We need the member that ties the two side rails of a floor scrubber's frame together at the front and carries the brush lift. The rails are 25 x 50 x 3 steel tube, stand on an 8 mm steel plate and have 632 mm between their inner faces; two upright 6 mm plates, 36 to 42 mm either side of the middle, are welded to the rear face and can lever on it with 1,200 N at 275 mm behind its centre line, while two shelf legs 100 mm wide are welded to the front face. Two cable saddles need M5 screws, one on top, midway along and 5 mm behind the centre line, and one on the rear face, 14 mm left of the middle and 36 mm above the plate, and we build 300 frames a year.

The load is mainly twist: 1,200 N × 0.275 m = 330 N m, half of it to each rail. A closed section takes that best, so I use the rails' own 25 x 50 x 3 tube in S235, standing on its narrow side. The twist gives 165,000 / (2 × 1,034 mm² × 3 mm) = 27 MPa, far below yield.

Using the rails' stock means one bar size to buy and tops that finish level. The piece is sawn square to 632 mm and fits between the rails, where it is welded to them and to the plate. Its flat front and rear faces take the shelf legs and the lift plates without any notching.

The only other work is two M5 threaded holes for the saddle screws. They also let hot air out of the tube while its ends are welded shut.

The part in CadQuery (millimetres):

```python
"""Cross tube. z runs along it from the middle of its left end, x points forward and y up."""

import cadquery as cq

RAIL_X, RAIL_W, RAIL_H, RAIL_WALL = 316, 25, 50, 3
SADDLE_REACH = 14
HOLE_D = 5


def frame_tube(length):
    return (
        cq.Workplane("XY")
        .rect(RAIL_W, RAIL_H)
        .rect(RAIL_W - 2 * RAIL_WALL, RAIL_H - 2 * RAIL_WALL)
        .extrude(length)
    )


# The screw holes of the saddles
supply = (
    cq.Workplane("XZ", origin=(0, RAIL_H / 2, 0))
    .moveTo(9 - SADDLE_REACH, RAIL_X)
    .circle(HOLE_D / 2)
    .extrude(RAIL_WALL + 1)
)
cross = (
    cq.Workplane("YZ", origin=(-RAIL_W / 2, 0, 0))
    .moveTo(RAIL_H / 2 - 14, RAIL_X - SADDLE_REACH)
    .circle(HOLE_D / 2)
    .extrude(RAIL_WALL + 1)
)

result = frame_tube(2 * RAIL_X).cut(supply).cut(cross)  # they vent it while it is welded
```
